A servo motor's rear shield closes a 60 mm square tube and carries the rear bearing, the brake and the encoder. The tube's bore is 55.4 for the first 6 mm and 54 beyond; each of its corners has a 10 x 10 mm notch for the motor's mounting screw and its key, which the shield must leave open. From the tube's end face, rearward positive, the 12 x 28 x 8 bearing lies from -7 to 1 and is fitted last, from behind; a 2 mm wave spring follows it, under a plate at 3. The brake stands at -8.8, centred by a 27.9 pilot 1.3 high, on M3 screws at radius 23 (64, 210, 330 degrees), and brings 2.6 N m. Behind sit a cover bored 53.4 to a depth of 3.4, two 2.4 mm pegs at radius 20 (120, 300 degrees), 1.7 deep, and three M2.5 screws at radius 17.5 (30, 150, 270). Eight M3 screws pass at radius 32 (32 and 58 degrees, then every 90), and a 2 mm dowel at 30.4, 114 degrees. The bearing carries 64 N; both joints must be IP65, and brake dust must stay out of the encoder. We build 20,000 a year.

Everything here hangs on one bore, so it is turned right through at 28.02 mm. It centres the brake's pilot, lets the bearing slide, and houses the wave spring. Because it has no shoulder, the bearing can go in from the rear after the shield is on.

The blank is die-cast A380: a 3 mm plate with a 34 mm hub, which leaves a 3 mm wall round the bearing, and bosses for the brake and encoder screws. The three brake screws are unevenly spaced, so the brake fits one way only.

Spigots on both sides, 5.5 and 3.1 mm long, centre the tube and the cover. Each has a groove that squeezes a 1.5 mm O-ring to 1.15. All tapped holes and the 2 mm deep peg holes are blind, which leaves lining dust only one way to the encoder: through the bearing. A plain 6001 is open and lets it pass, so the designer who specifies the bearing is asked for a 6001-2RS C3, sealed on both sides; it has the same 12 x 28 x 8 and fits this bore unchanged. The dowel's hole has 0.2 mm of play, since the spigot does the centring.

CAD program (build123d, mm):

```python
"""Rear shield."""

import math
from types import SimpleNamespace
from build123d import *

FRAME = 60
PILOT_D = 50
FLUTE_R, FLUTE_EDGE = 4.75, 1
FLUTE_SIDE = 20
FLANGE_T = 8
BODY_L = 120
SHIELD_T = 3
SHIELD_AT = FLANGE_T + BODY_L
COVER_AT = SHIELD_AT + SHIELD_T
LEAD_IN, EDGE = 0.5, 0.3
TIE_R, TIE_ANGLE = 32, 58
COVER_SCREW_ANGLE = 90 - TIE_ANGLE
M3_CLEAR = 3.4
PITCH = {2: 0.4, 2.5: 0.45, 3: 0.5, 5: 0.8}
DOWEL_D = 2
DOWEL_PLAY = 0.2
DOWEL_R = 30.4
DOWEL_ANGLE = 114
STOCK = 0.5
DRAFT_OUT = 1.5
CAST_FILLET = 0.9
ROOT = 0.55
SPIGOT_D, SPIGOT_L, SPIGOT_IN, SPIGOT_PLAY = 55.4, 5.5, 24.7, 0.04
GLAND_DEPTH = 1.15
GLAND_W = 2
GLAND_FROM = 1.7
REGISTER_D, REGISTER_L, REGISTER_IN = 53.4, 3.1, 23.2
BOSS_D = 6.6
REAR_BEARING = (12, 28, 8, 17.1)  # 6001; asked for as a 6001-2RS C3, sealed against the brake's dust
WAVE_GAP = 2
REAR_BEARING_AT = COVER_AT - WAVE_GAP - REAR_BEARING[2]
SEAT_PLAY, END_FLOAT, SHIELD_HUB_D = 0.02, 0.5, 34  # the bearing's outer ring slides in the seat's play
BRAKE_L = 24.5
BRAKE_PILOT_H = 1.3
BRAKE_MOUNT_DEPTH = 7.5
BRAKE_SCREW_R = 23
BRAKE_MOUNTS = (64, 210, 330)  # uneven, so that it fits the shield one way only
BRAKE_AT = REAR_BEARING_AT - END_FLOAT - BRAKE_PILOT_H - BRAKE_L
ENCODER_TURN = 120  # the angle of the first peg hole
CARRIER_PEG = 2.4
CARRIER_PEG_R = 20
CARRIER_PLAY = 0.1
PEG_HOLE_DEPTH = 2  # blind, so that the brake's dust can't pass here
BOARD_SCREW_R = 17.5
BOARD_SCREW_ANGLE = 30
BOARD_TAP_DEPTH = 8.5


def polar(radius, angle):
    return radius * math.cos(math.radians(angle)), radius * math.sin(math.radians(angle))


def circle_of(radius, first, count):
    return [polar(radius, first + k * 360 / count) for k in range(count)]


def at_angles(radius, angles):
    return [polar(radius, angle) for angle in angles]


def lean(depth, angle):
    return depth * math.tan(math.radians(angle))


def half_section(*points):
    """A face to revolve about z, from (r, z) or (r, z, corner radius)."""
    with BuildSketch(Plane.XZ) as section:
        Polygon(*[p[:2] for p in points], align=None)
        for r, z, radius in (p for p in points if len(p) == 3):
            fillet(section.vertices().sort_by_distance((r, z, 0))[0], radius)
    return section.sketch


def fluted_square(plane):
    """The frame's outline, with a flute at each corner for the mounting screw and its key."""
    with BuildSketch(plane) as outline:
        Rectangle(FRAME, FRAME)
        with GridLocations(FRAME + 2 * FLUTE_SIDE, FRAME + 2 * FLUTE_SIDE, 2, 2):
            RectangleRounded(FRAME, FRAME, FLUTE_R, mode=Mode.SUBTRACT)
        fillet([v for v in outline.vertices() if max(abs(v.X), abs(v.Y)) > FRAME / 2 - 0.01], FLUTE_EDGE)
    return outline.sketch


def tapped_holes(places, d, depth, start, way, pitches=3):
    """Tapped holes, plain at the major diameter, drilled so many pitches deeper; way: +1 or -1 along z."""
    core, run_on = (d - PITCH[d]) / 2, pitches * PITCH[d]
    shape = [(0, 0), (d / 2, 0), (d / 2, depth), (core, depth), (core, depth + run_on), (0, depth + run_on + lean(core, 20))]
    with BuildPart() as hole:
        revolve(half_section(*[(r, start + way * z) for r, z in shape]), Axis.Z)
    return [Pos(x, y) * hole.part for x, y in places]


def dowel_hole(place, d, depth, start, way):
    """A blind hole for a dowel or peg, with a lead-in; way: +1 or -1 along z."""
    r = d / 2
    shape = [(0, 0), (r + EDGE, 0), (r, EDGE), (r, depth), (0, depth + lean(r, 20))]
    with BuildPart() as hole:
        revolve(half_section(*[(x, start + way * z) for x, z in shape]), Axis.Z)
    return Pos(*place) * hole.part


def spigot_path(way):
    """(r, z) from the tip of a spigot to its root at z = 0, past its O-ring groove; way: the side on which it stands."""
    r = (SPIGOT_D - SPIGOT_PLAY) / 2
    floor = SPIGOT_D / 2 - GLAND_DEPTH
    path = [(r - LEAD_IN, SPIGOT_L), (r, SPIGOT_L - LEAD_IN), (r, GLAND_FROM + GLAND_W), (floor, GLAND_FROM + GLAND_W),
            (floor, GLAND_FROM), (r, GLAND_FROM), (r, 0)]
    return [(radius, way * z) for radius, z in path]


BRAKE_FACE = BRAKE_AT + BRAKE_L - SHIELD_AT  # the shield's face for the brake, from its plate


def shield_casting():
    """The rear shield as it leaves the die; z = 0 is the face that meets the body."""
    back, hub_top = SHIELD_T + STOCK, BRAKE_FACE - STOCK
    seat, hub = REAR_BEARING[1] / 2 - STOCK, SHIELD_HUB_D / 2
    spigot, register = SPIGOT_D / 2 + STOCK, REGISTER_D / 2 + STOCK
    with BuildPart() as casting:
        extrude(fluted_square(Plane.XY.offset(-STOCK)), back + STOCK, taper=DRAFT_OUT)
        Hole(PILOT_D / 2)
        revolve(half_section(
            (seat, SHIELD_T), (REGISTER_IN - 0.2, SHIELD_T, ROOT), (REGISTER_IN, SHIELD_T + REGISTER_L), (register, SHIELD_T + REGISTER_L),
            (register + 0.15, back, ROOT), (register + 1, back), (spigot + 1, -STOCK), (spigot + 0.2, -STOCK, ROOT), (spigot, -SPIGOT_L),
            (SPIGOT_IN, -SPIGOT_L), (SPIGOT_IN - 0.3, 0, CAST_FILLET), (hub + 0.55, 0, CAST_FILLET), (hub, hub_top), (seat + 0.2, hub_top),
            (seat - 0.3, -STOCK)), Axis.Z)
        with BuildSketch(Plane.XY.offset(hub_top)):
            with Locations(*[Rot(0, 0, angle) * Pos(BRAKE_SCREW_R, 0) for angle in BRAKE_MOUNTS]):
                Circle(BOSS_D / 2)
                Rectangle(BOSS_D + 0.4, SHIELD_T, align=(Align.MAX, Align.CENTER))
            with PolarLocations(BOARD_SCREW_R, 3, BOARD_SCREW_ANGLE):
                Circle(BOSS_D / 2 - 0.4)
        extrude(amount=STOCK - hub_top, taper=-DRAFT_OUT)
        fillet(casting.edges(Select.NEW).filter_by(lambda e: e.center().Z > hub_top + 0.01), ROOT)
    return casting.part


def shield_turned():
    """The bearing's seat runs right through: the bearing goes in from the rear, when the shield is on."""
    seat = (REAR_BEARING[1] + SEAT_PLAY) / 2
    register, floor, tip = (REGISTER_D - SPIGOT_PLAY) / 2, REGISTER_D / 2 - GLAND_DEPTH, SHIELD_T + REGISTER_L
    return SimpleNamespace(
        seat=[(seat + 0.4, BRAKE_FACE), (seat, BRAKE_FACE + 0.4), (seat, SHIELD_T - 0.4), (seat + 0.4, SHIELD_T)],
        spigot=spigot_path(-1),
        register=[(register - 0.4, tip), (register, tip - 0.4), (register, SHIELD_T + GLAND_W), (floor, SHIELD_T + GLAND_W), (floor, SHIELD_T)])


cut = shield_turned()
with BuildPart() as shield:
    add(shield_casting())
    split(bisect_by=Plane.XY.offset(BRAKE_FACE))
    revolve(half_section((0, cut.seat[0][1]), *cut.seat, (0, SHIELD_T)), Axis.Z, mode=Mode.SUBTRACT)
    for path in (cut.spigot, cut.register):
        revolve(half_section(*path, (FRAME, path[-1][1]), (FRAME, path[0][1])), Axis.Z, mode=Mode.SUBTRACT)
    with Locations(*circle_of(TIE_R, TIE_ANGLE, 4), *circle_of(TIE_R, COVER_SCREW_ANGLE, 4)):
        Hole(M3_CLEAR / 2)
    add(tapped_holes(circle_of(BOARD_SCREW_R, BOARD_SCREW_ANGLE, 3), 2.5, BOARD_TAP_DEPTH, SHIELD_T, -1), mode=Mode.SUBTRACT)
    add(tapped_holes(at_angles(BRAKE_SCREW_R, BRAKE_MOUNTS), 3, BRAKE_MOUNT_DEPTH, BRAKE_FACE, 1), mode=Mode.SUBTRACT)
    with Locations(polar(DOWEL_R, DOWEL_ANGLE)):
        Hole((DOWEL_D + DOWEL_PLAY) / 2)
    for place in circle_of(CARRIER_PEG_R, ENCODER_TURN, 2):
        add(dowel_hole(place, CARRIER_PEG + CARRIER_PLAY, PEG_HOLE_DEPTH, SHIELD_T, -1), mode=Mode.SUBTRACT)

result = shield.part
```
